At each end of a cable junction, this part joins the tilting frame to a wall foot and fixes the tilt angle. Measure from the wall and from the frame's flat outer end face. An M6 pivot stud leaves that face 56 mm off the wall. Three M6 nuts sit behind the face on an 18 mm radius round the stud, one straight out from the wall and one 60 degrees to each side. The foot is a channel, 49 mm wide inside and 20 mm high, which starts 4 mm outboard of the face and whose bends end 5 mm off the wall; its M6 cross bolts lie 12.5 mm outboard of the face and 11 mm off the wall. The frame's front plate sweeps round the pivot at 31.5 mm. The angle must reach 40 degrees either way in steps of 20 or finer and hold 20 Nm, in a vault that floods. Yearly need: 4,000.

One bolt through this plate into whichever nut lines up fixes the angle. Holes every 20 degrees at 18 mm radius would be 6.25 mm apart, less than their own 6.6 mm. So the plate has five holes 45 degrees apart; against nuts 60 degrees apart they give every 15 degrees up to 45 either way, with 7 mm of metal between holes. At 20 Nm the bolt presses with 1.1 kN, about 75 MPa on the 2.5 mm sheet.

The outer half of the head is a 28 mm radius round the pivot, so the front plate passes it with 3.5 mm to spare at every angle. Below it a 36 mm web runs down 1.5 mm inboard of the foot's end; only the ears reach between the foot's walls.

Two ears, 48.5 mm over their faces, are bent outboard to meet the cross bolts. They start 5 mm off the wall, above the foot's bends.

It is laser cut from stainless 304 and bent, and the ear holes are then drilled in line.

CAD program (FreeCAD, mm):

```python
"""Tilt plate. x = 0 is the face against the support, z = 0 the wall."""

import math
import FreeCAD as App
import Part
from FreeCAD import Vector

HEAVY = 2.5
BOLT_HOLE = 6.6
SUPPORT_L = 400
LEG_X = SUPPORT_L / 2
PIVOT_Z, INDEX_R = 56, 18
TILT_ANGLES = (-90, -45, 0, 45, 90)
HEAD_D, HEAD_FROM, WEB_W, WEB_R = 56, 40, 36, 1.25
EAR_L, EAR_R, EAR_PLAY = 21, 5, 0.5  # ears inside the foot, with play for the bends that the bolts draw shut
FOOT_W = 54
FOOT_H = 20
FOOT_BOLT_X, FOOT_BOLT_Z = 212.5, 11  # the nut lies clear of the ear's bend
EAR_Z, EAR_SPAN = 2 * HEAVY, FOOT_W - 2 * HEAVY - EAR_PLAY


def channel(w, h, t, length):
    """A channel along z with its back on the plane x = 0."""
    outer = Part.makeBox(h, w, length, Vector(0, -w / 2, 0))
    outer = outer.makeFillet(2 * t, [e for e in outer.Edges
                                     if e.CenterOfMass.x < 0.01 and abs(e.CenterOfMass.z - length / 2) < 0.01])
    inner = Part.makeBox(h, w - 2 * t, length, Vector(t, t - w / 2, 0))
    inner = inner.makeFillet(t, [e for e in inner.Edges
                                 if e.CenterOfMass.x < t + 0.01 and abs(e.CenterOfMass.z - length / 2) < 0.01])
    return outer.cut(inner)


def index_holes(angles):
    """The index holes of a tilt joint: (across, out from the pivot)."""
    return [(INDEX_R * math.sin(math.radians(a)), INDEX_R * math.cos(math.radians(a))) for a in angles]


def tilt_outline():
    """The flat part of a tilt plate: (across, out from the wall)."""
    foot, web, head = EAR_SPAN / 2 - 2 * HEAVY, WEB_W / 2, HEAD_D / 2
    r = WEB_R
    m = r * (1 - math.sqrt(0.5))  # from a corner to the middle of its arc, along each side

    def line(a, b):
        return Part.LineSegment(Vector(0, *a), Vector(0, *b)).toShape()

    def arc(a, b, c):
        return Part.Arc(Vector(0, *a), Vector(0, *b), Vector(0, *c)).toShape()

    side = [
        line((foot, EAR_Z), (foot, FOOT_H)),
        arc((foot, FOOT_H), (web + m, FOOT_H + m), (web, FOOT_H + r)),  # takes up the whole step
        line((web, FOOT_H + r), (web, HEAD_FROM - r)),
        arc((web, HEAD_FROM - r), (web + m, HEAD_FROM - m), (web + r, HEAD_FROM)),
        line((web + r, HEAD_FROM), (head - r, HEAD_FROM)),
        arc((head - r, HEAD_FROM), (head - m, HEAD_FROM + m), (head, HEAD_FROM + r)),
        line((head, HEAD_FROM + r), (head, PIVOT_Z)),
    ]
    other_side = [e.mirror(Vector(0, 0, 0), Vector(0, 1, 0)) for e in reversed(side)]
    bottom = line((-foot, EAR_Z), (foot, EAR_Z))
    top = arc((head, PIVOT_Z), (0, PIVOT_Z + head), (-head, PIVOT_Z))
    return Part.Face(Part.Wire([bottom] + side + [top] + other_side))


plate = tilt_outline().extrude(Vector(HEAVY, 0, 0))
plate = plate.cut([Part.makeCylinder(BOLT_HOLE / 2, HEAVY, Vector(0, y, PIVOT_Z + z), Vector(1, 0, 0))
                   for y, z in [(0, 0)] + index_holes(TILT_ANGLES)])

ears = channel(EAR_SPAN, EAR_L, HEAVY, FOOT_H - EAR_Z).translated(Vector(0, 0, EAR_Z))
plate = plate.fuse(ears).removeSplitter()
plate = plate.makeFillet(EAR_R, [e for e in plate.Edges
                                 if e.CenterOfMass.x > EAR_L - 0.01 and e.BoundBox.ZLength < 0.01])
plate = plate.cut(Part.makeCylinder(BOLT_HOLE / 2, EAR_SPAN,
                                    Vector(FOOT_BOLT_X - LEG_X, -EAR_SPAN / 2, FOOT_BOLT_Z), Vector(0, 1, 0)))

result = plate
Part.show(result)
```
